Children must not get at the coin cell in a radio remote without a tool. This door closes the cell's opening in the back.

Datum: middle of the remote, Z inward from its back face (mm).
- Bed for the door: X ±12, Y −60 to −10, 1.5 deep, corners R2. The door should lie flush.
- Opening behind it: X ±10.8, up to Y −18. At its lower end it runs on to Y −62.4 above the remote's floor, which is 1.4 thick.
- A boss with a 1.6 pilot hole stands at Y −13.8.
- Cell: 20 across, centred at Y −32, from Z 2.3 to 5.5. It sits in a spring clip open toward −Y, and must not slide out when the remote is dropped.
- Changed every year or so; 100,000 doors a year.

One screw and one tongue hold the door. The tongue, 14 wide, reaches 1.4 past the bed's lower edge and hooks over the remote's floor. A countersunk 2 mm screw at Y −13.8 closes the other end, so opening takes a screwdriver and the head lies flush.

A nylon retaining washer, 4 across and 0.5 thick, grips the screw's thread under the plate and can't pass the 2.2 hole, so the screw is captive. Without the washer it would drop out when the door is off, and if it got lost, the tongue alone would hold the door and a child could reach the cell. UL 4200A, the American rule for coin cells, asks for a captive screw too.

The washer needs room in the remote's back, or it holds the door 0.5 off its bed. The designer of that part is therefore asked for a recess in the bed's floor round the pilot hole, 4.6 across and 0.8 deep. The boss is 4.4 across and the bed's floor there 1.2 thick, so the recess alone would leave the boss hanging on a skin of 0.4 (1.2 − 0.8): the boss has to widen to 7 as well, which leaves a wall of 1.2 round the recess. A screw 5 long then still reaches 2.7 into the boss (5 − 1.5 − 0.8).

The plate is 1.5 thick, as deep as its bed, with 0.2 of play all round.

Two ribs on the inside, at X ±3, stand about 0.4 from the cell's edge. They rise to Z 3.7 and so overlap the cell by 1.4, which blocks its way out of the clip. With the door off, the way is free and the cell slides out.

ABS suits a visible part that is handled now and then. Tongue and ribs all point inward or lie at the parting face, so a plain two-plate mould makes the door.

The part in CadQuery (millimetres):

```python
"""Cell door. Its tongue hooks over the remote's floor, and one screw keeps a child from the cell."""

import cadquery as cq

DRAFT = 0.6  # degrees
PLAY = 0.2  # between mouldings that slide
CELL_D = 20
CELL_Y = -32
DOOR_W, DOOR_Y0, DOOR_Y1, DOOR_T, DOOR_LEDGE, TONGUE_W, TONGUE_L = 24, -60, -10, 1.5, 1.2, 14, 1.4  # screwed cell door in the back
DOOR_SCREW_Y = -13.8
DOOR_SCREW_D = 2  # a nylon washer on its thread, under the plate, keeps it captive
DOOR_HEAD_D = 3.8
STOP_X, STOP_T, STOP_L, STOP_H, STOP_GAP = 3, 1.1, 6, 2.2, 0.1  # two ribs on the door keep the cell in its clip


def slab(x0, x1, y0, y1, root, tip, draft=DRAFT):
    """A rib, pad or pocket that narrows from its root level to its tip level."""
    return (
        cq.Workplane("XY", origin=((x0 + x1) / 2, (y0 + y1) / 2, root))
        .rect(abs(x1 - x0), abs(y1 - y0))
        .extrude(tip - root, taper=draft)
    )


def door_outline(inset=0):
    return (
        cq.Sketch()
        .rect(DOOR_W - 2 * inset, DOOR_Y1 - DOOR_Y0 - 2 * inset)
        .vertices()
        .fillet(2 - inset)
        .reset()
    )


stop = CELL_Y - CELL_D / 2 - STOP_GAP
door = (
    cq.Workplane("XY", origin=(0, (DOOR_Y0 + DOOR_Y1) / 2, DOOR_T))
    .placeSketch(door_outline(PLAY))
    .extrude(-DOOR_T, taper=DRAFT)
)
door = door.union(slab(-TONGUE_W / 2, TONGUE_W / 2, DOOR_Y0 - TONGUE_L, DOOR_Y0 + 2, DOOR_T, DOOR_T + DOOR_LEDGE))
for x in (-STOP_X, STOP_X):
    door = door.union(slab(x - STOP_T / 2, x + STOP_T / 2, stop - STOP_L, stop, DOOR_T, DOOR_T + STOP_H))
door = (
    door.faces("<Z")
    .workplane(origin=(0, DOOR_SCREW_Y, 0))
    .cskHole(DOOR_SCREW_D + 0.2, DOOR_HEAD_D, 90)
)

result = door
```
